A filament feeder needs the lever that presses a ball bearing against its driving wheel with 60 N and opens under a thumb for loading. With the pivot, a fixed sleeve 5 mm across and 6.5 mm long under a flanged screw head of 6.9 mm, as datum, the wheel (11 mm across) turns at (15.5, 15.5), the bearing (3 x 10 x 4 mm) belongs at (15.5, 5), and 1.75 mm filament runs along x at y = 9.3, all at one height, 4.5 mm above the shoulder at the sleeve's foot, on which the lever stands. A coil spring, 8 mm outside and 6 mm inside, pushes toward -x with 34 N at y = 27.5 and the same height, its end at x = 3, and a fixed M3 screw inside it, ending at x = 13.5, stops the lever at 9 degrees open. It works indoors on 3,000 printers a year, one in each.

Spring and bearing balance about the pivot: 34 N x 27.5 mm = 60 N x 15.5 mm. The lever is therefore an L, with a lobe for the bearing and an arm for the spring, ending in a thumb tab.

So many small features in one piece suit moulding, and PA6-GF30 is stiff enough. The bending moment where the filament crosses the arm is 34 x 18.2 = 620 N mm, which gives less than 15 MPa. The body is 9 mm high, to back the 8 mm spring, and is cored out to walls of about 2.2 mm so that it cools evenly. The block for the filament's hole is moulded 4.4 mm thick, and the drill then takes out its middle and leaves 0.95 mm above and below. Thickest, at nearly 6 mm, is the corner between the bearing's slot, the hollow beside the pivot and the lever's outer face. It cools last and may sink or hold a void, so that hollow must be carried on into the corner, to 2.2 mm from slot and face, before the mould is made.

The bearing sits in a slot open toward the wheel, on a pin pressed through the lobe. A slide of the mould forms the 4 mm peg that keeps the spring in place. The peg is 6 mm long, so that its end meets the stop screw at 9 degrees.

Filament enters through a 2.5 mm hole with a countersunk mouth. The hole is drilled at an angle, so that it lines up with the filament's path when the lever stands 6.5 degrees open, as it does while someone loads. A counterbore takes the pivot screw's head and leaves 0.2 mm of play on the sleeve.

The part in CadQuery (millimetres):

```python
"""Feeder lever. It stands on z = 0 about its pivot."""

import math
import cadquery as cq

M3 = 3
EDGE = 0.3
DRAFT = 1
PRESS = 0.03
MOTOR_HOLES = 31
FEED_AT, FEED_Z = (50, 45), 355.5  # the wheel's axis and the filament's height, in the printer's coordinates, as are LEVER_Z and SPRING_Y
FEED_D = 11
PINCH_D, PINCH_L = 10, 4  # bearing 623
FILAMENT_HOLE, FILAMENT_MOUTH, LOAD_ANGLE = 2.5, 4.2, 6.5  # for filament 1.75; the hole is in line with the filament's path when the lever stands this far open
FILAMENT_Y = FEED_AT[1] - FEED_D / 2 - 0.7  # the knurl bites 0.2 into it
PIVOT = (FEED_AT[0] - MOTOR_HOLES / 2, FEED_AT[1] - MOTOR_HOLES / 2)
PINCH = (MOTOR_HOLES / 2, MOTOR_HOLES / 2 - (FEED_D + PINCH_D) / 2)  # from the pivot
LEVER_Z, LEVER_H, LEVER_R, LOBE_R, LEVER_ARM, LEVER_L, LEVER_STEP = 351, 9, 5.5, 8, (-5, 3), 37, (32, 7)
SLEEVE_D = 5
SLEEVE_L = 6.5
SPRING_Y = 57
PEG_L = 6


def rect(u0, u1, v0, v1, r):
    """A rectangle with rounded corners."""
    return (
        cq.Sketch()
        .push([((u0 + u1) / 2, (v0 + v1) / 2)])
        .rect(u1 - u0, v1 - v0)
        .reset()
        .vertices()
        .fillet(r)
        .reset()
    )


def drafted(sketch, height):
    """The sketch raised from z = 0, narrowing upward."""
    return cq.Workplane("XY").placeSketch(sketch).extrude(height, taper=DRAFT)


LEVER_MID, LEVER_WALL, LEVER_PLAY, PEG_D = FEED_Z - LEVER_Z, 2.2, 0.2, 4
PIVOT_HEAD = 7.4  # counterbore for the pivot screw's flange
LEVER_BLEND, LEVER_THROAT = 4, (6, 7.2)  # between body and lobe; the corner to which the bearing's slot runs back
LEVER_GUIDE = (-4.2, FILAMENT_Y - PIVOT[1], LEVER_MID)  # the mouth of the filament's hole, before it is turned by LOAD_ANGLE


def lever_pockets():
    """The lever is cored out from below, and less deep under the filament's hole."""
    left, right, hole = LEVER_ARM[0] + LEVER_WALL, LEVER_ARM[1] - LEVER_WALL, FILAMENT_Y - PIVOT[1]
    return (
        drafted(rect(left, right, hole + 2.7, LEVER_STEP[0] - LEVER_WALL, 1), LEVER_H - LEVER_WALL)
        .union(drafted(rect(left, right, 4.5, hole + 6, 1), LEVER_MID - LEVER_WALL))
        .union(drafted(rect(5, 7.8, LEVER_WALL - LEVER_R, LEVER_R - LEVER_WALL, 1), LEVER_H - LEVER_WALL))
    )


def lever_slot():
    """The pinch bearing's slot. It opens toward +x and the wheel, and runs back through the lobe, so that the filament passes at every angle."""
    r, lean, (back, floor) = PINCH_D / 2 + 0.6, math.tan(math.radians(DRAFT)), LEVER_THROAT
    x0, x1, half = PINCH[0] - r, PINCH[0] + 20, PINCH_L / 2 + LEVER_PLAY
    side = (
        cq.Workplane("XZ")
        .workplane(offset=-20)
        .polyline([
            (back, LEVER_MID - half + 0.1),
            (x1, LEVER_MID - half - 0.2),
            (x1, LEVER_MID + half + 0.2),
            (back, LEVER_MID + half - 0.1),
        ])
        .close()
        .extrude(40)
    )
    return (
        cq.Workplane("XY")
        .workplane(offset=LEVER_MID - 4)
        .polyline([
            (x0, PINCH[1] - r),
            (x1, PINCH[1] - r - (x1 - x0) * lean),
            (x1, PINCH[1] + 10),
            (back, PINCH[1] + 10),
            (back, floor + 0.1),
            (x0, floor),
        ])
        .close()
        .extrude(8)
        .edges(cq.selectors.NearestToPointSelector((x0, PINCH[1] - r, LEVER_MID)))
        .fillet(r - 0.1)
        .intersect(side)
    )


def lever_body():
    """The lever as it is moulded."""
    gap = FEED_D / 2 + 0.7
    head = (
        rect(-LEVER_R, 15, -LEVER_R, LEVER_R, LEVER_R - 0.1)
        .push([PINCH])
        .circle(LOBE_R)
        .clean()
        .reset()
        .vertices(cq.selectors.NearestToPointSelector((PINCH[0], PINCH[1] - LOBE_R, 0)))
        .fillet(LEVER_BLEND)
        .reset()
    )
    arm = drafted(rect(*LEVER_ARM, 0, LEVER_STEP[0], 1), LEVER_H)
    thumb_tab = drafted(rect(LEVER_ARM[0] + 0.5, LEVER_ARM[0] + 4, LEVER_STEP[0] - 2, LEVER_L, 1.5), LEVER_STEP[1])
    # room for the wheel
    wheel = cq.Solid.makeCone(
        gap, gap + LEVER_H * math.tan(math.radians(DRAFT)), LEVER_H, cq.Vector(MOTOR_HOLES / 2, MOTOR_HOLES / 2, 0)
    )
    # cored out over the filament's hole
    top_pocket = (
        drafted(
            rect(LEVER_ARM[0] + LEVER_WALL, LEVER_ARM[1] - LEVER_WALL, 5.2, 10.5, 1),
            LEVER_H - LEVER_MID - LEVER_WALL,
        )
        .mirror("XY")
        .translate((0, 0, LEVER_H))
    )
    # the spring's peg
    peg = cq.Workplane(
        obj=cq.Solid.makeCone(
            PEG_D / 2,
            PEG_D / 2 - 0.2,
            PEG_L + 0.5,
            cq.Vector(LEVER_ARM[1] - 0.5, SPRING_Y - PIVOT[1], LEVER_MID),
            cq.Vector(1, 0, 0),
        )
    )
    pivot_hole = cq.Workplane("XY").circle(SLEEVE_D / 2 + 0.1).extrude(LEVER_H)
    pivot_head = cq.Solid.makeCone(
        PIVOT_HEAD / 2,
        PIVOT_HEAD / 2 + 0.1,
        LEVER_H - SLEEVE_L + LEVER_PLAY,
        cq.Vector(0, 0, SLEEVE_L - LEVER_PLAY),
    )
    return (
        drafted(head, LEVER_H)
        .union(arm)
        .union(thumb_tab)
        .cut(wheel)
        .cut(lever_pockets())
        .cut(lever_slot())
        .cut(top_pocket)
        .union(peg)
        .cut(pivot_hole)
        .cut(pivot_head)
    )


def filament_hole():
    """A blind hole with the drill's point and a 90 degree mouth."""
    r, mouth, depth = FILAMENT_HOLE / 2, FILAMENT_MOUTH / 2, LEVER_ARM[1] - LEVER_ARM[0] + 1
    return (
        cq.Workplane("XY", origin=LEVER_GUIDE)
        .polyline([
            (0, 0),
            (0, mouth),
            (mouth - r, r),
            (depth, r),
            (depth + r / math.tan(math.radians(59)), 0),
        ])
        .close()
        .revolve(360, (0, 0, 0), (1, 0, 0))
        .rotate((0, 0, 0), (0, 0, 1), LOAD_ANGLE)
    )


lever = (
    lever_body()
    .faces(">Z")
    .workplane(origin=(*PINCH, LEVER_H))
    .cskHole(M3 - PRESS, M3 + 2 * EDGE, 90)
    .cut(filament_hole())
)

result = lever
```
